Please design the panel that closes one empty unit of a 19-inch rack, against returning exhaust air (50 °C), fingers and dirt.

Datum: the centre of the unit, on the plane of the rail fronts; x across, y up.

- Rails begin at x = ±225 mm.
- Screws, up to M6, stand at x = ±232.55, y = ±15.875 mm. The spacing between the two columns may be 1.5 mm over or under.
- Overall width is 482.6 ± 0.4 mm and height 43.65 mm nominal, finish included. Neighbouring units begin at y = ±22.225 mm.
- Room behind the rail fronts: 15 mm.

A 50 N push at the centre may move it 0.5 mm at most and must not bend it for good. Keep it under 0.5 kg. It is used indoors, must not rust and is handled without gloves. No openings in the face between the rails. We need 100,000 a year, cheaply.

A flat steel plate stiff enough for the push would be 6.6 mm thick and weigh about 1.1 kg, so I fold a channel from 1.52 mm DC01 steel. At 13.16 mm deep it sags about 0.37 mm under 50 N and reaches 11.64 mm behind the rails.

The flanges stop at x = ±220.65 mm. Each bend then fades into a flat ear over 3.5 mm, ending 0.85 mm before the rail. A relief notch would be simpler to fold but would open the face.

Slots of 9.53 × 6.35 mm lie lengthwise, so they absorb rail spacing errors without letting the panel drop far.

The volume pays for a compound blanking die and a U-die that folds both flanges at once. The inside bend radius is 0.8 mm. Edges are brushed, then powder coated against rust. The bare height is 43.5 mm, which leaves room for 0.07 mm of powder on each face.

CAD program (FreeCAD, mm):

```python
"""Panel. A shallow channel with a flat, slotted ear at each end, lying face up on its flange tips."""

import math

import FreeCAD as App
import Part
from FreeCAD import Vector

WIDTH = 482.6
COAT = 0.07  # powder, on each face
HEIGHT = 43.64 - 2 * COAT  # bare steel; the coated panel stays within the standard's 43.65
SLOT_L, SLOT_W = 9.53, 6.35  # 3/8 x 1/4 inch, for rack screws up to M6
SLOT_PITCH_X = 465.94  # the slots take in the rails' hole columns, 465.1 apart
SLOT_PITCH_Y = 31.75  # the top and bottom holes of one unit
FLANGE_L = 441.3  # passes the opening of 450 between the rails
SHEET = 1.52  # 16 gauge
DEPTH = 13.16  # from the face to the flange tips
CORNER_R = 0.8  # all corners of the ears and flange tips
BEND_R = 0.8  # inside the channel
BLEND_L = 3.5  # each bend runs out into its ear, and is flat before the rail begins
BLEND_ANGLES = (90, 30, 0)  # how far the edge is rolled down, at even steps from flange to ear
BACK = DEPTH - SHEET  # the ears' bearing face, above the flange tips
OUTER_R = BEND_R + SHEET
FLAT_Y = HEIGHT / 2 - OUTER_R  # where the flat of the face ends
EAR_X = FLANGE_L / 2 + BLEND_L  # where the flat of an ear begins
BLEND = [(FLANGE_L / 2 + BLEND_L * i / (len(BLEND_ANGLES) - 1), angle)
         for i, angle in enumerate(BLEND_ANGLES)]


def rolled_edge(x, angle, under):
    """An arc across the blend, from the flat out to an edge that is rolled down by angle; under: its depth in the sheet."""
    start = Vector(x, FLAT_Y, DEPTH - under)
    if not angle:
        return Part.makeLine(start, Vector(x, HEIGHT / 2, DEPTH - under))
    a = math.radians(angle)
    r = OUTER_R / math.sin(a) - under
    middle, end = [start + Vector(0, r * math.sin(t), r * (math.cos(t) - 1))
                   for t in (a / 2, a)]
    return Part.Arc(start, middle, end).toShape()


# One half: the face and a flange
x0 = -FLANGE_L / 2
profile = Part.Wire([
    rolled_edge(x0, 90, 0),
    Part.makePolygon([
        Vector(x0, HEIGHT / 2, DEPTH - OUTER_R),
        Vector(x0, HEIGHT / 2, 0),
        Vector(x0, HEIGHT / 2 - SHEET, 0),
        Vector(x0, HEIGHT / 2 - SHEET, DEPTH - OUTER_R),
    ]),
    rolled_edge(x0, 90, SHEET),
    Part.makePolygon([
        Vector(x0, FLAT_Y, BACK),
        Vector(x0, 0, BACK),
        Vector(x0, 0, DEPTH),
        Vector(x0, FLAT_Y, DEPTH),
    ]),
])
channel = Part.Face(profile).extrude(Vector(FLANGE_L, 0, 0))
tip_corners = [e for e in channel.Edges
               if e.BoundBox.ZMax < 0.01 and e.BoundBox.XLength < 0.01]
channel = channel.makeFillet(CORNER_R, tip_corners)

# The ear and its slot
outline = Part.makePolygon([
    Vector(FLANGE_L / 2, 0, BACK),
    Vector(WIDTH / 2, 0, BACK),
    Vector(WIDTH / 2, HEIGHT / 2, BACK),
    Vector(EAR_X, HEIGHT / 2, BACK),
    Vector(EAR_X, FLAT_Y, BACK),
    Vector(FLANGE_L / 2, FLAT_Y, BACK),
    Vector(FLANGE_L / 2, 0, BACK),
])
ear = Part.Face(outline).extrude(Vector(0, 0, SHEET))
ear_corner = [e for e in ear.Edges
              if e.BoundBox.XMin > WIDTH / 2 - 0.01 and e.BoundBox.YMin > HEIGHT / 2 - 0.01]
ear = ear.makeFillet(CORNER_R, ear_corner)

centre = Vector(SLOT_PITCH_X / 2, SLOT_PITCH_Y / 2, BACK)
r = SLOT_W / 2
s = SLOT_L / 2 - r
p1 = centre + Vector(-s, -r, 0)
p2 = centre + Vector(s, -r, 0)
p3 = centre + Vector(s, r, 0)
p4 = centre + Vector(-s, r, 0)
slot = Part.Wire([
    Part.makeLine(p1, p2),
    Part.Arc(p2, centre + Vector(SLOT_L / 2, 0, 0), p3).toShape(),
    Part.makeLine(p3, p4),
    Part.Arc(p4, centre - Vector(SLOT_L / 2, 0, 0), p1).toShape(),
])
ear = ear.cut(Part.Face(slot).extrude(Vector(0, 0, SHEET)))

# The blend from the bend into the ear
sections = []
for x, angle in BLEND:
    face, back = rolled_edge(x, angle, 0), rolled_edge(x, angle, SHEET)
    sections.append(Part.Wire([
        face,
        Part.makeLine(face.lastVertex().Point, back.lastVertex().Point),
        back,
        Part.makeLine(back.firstVertex().Point, face.firstVertex().Point),
    ]))
blend = Part.makeLoft(sections, True, False, False, 8)

end = ear.fuse(blend)
half = channel.multiFuse([end, end.mirror(Vector(0, 0, 0), Vector(1, 0, 0))])
panel = half.fuse(half.mirror(Vector(0, 0, 0), Vector(0, 1, 0)))  # the far flange is like the near one

result = panel.removeSplitter()
Part.show(result)
```
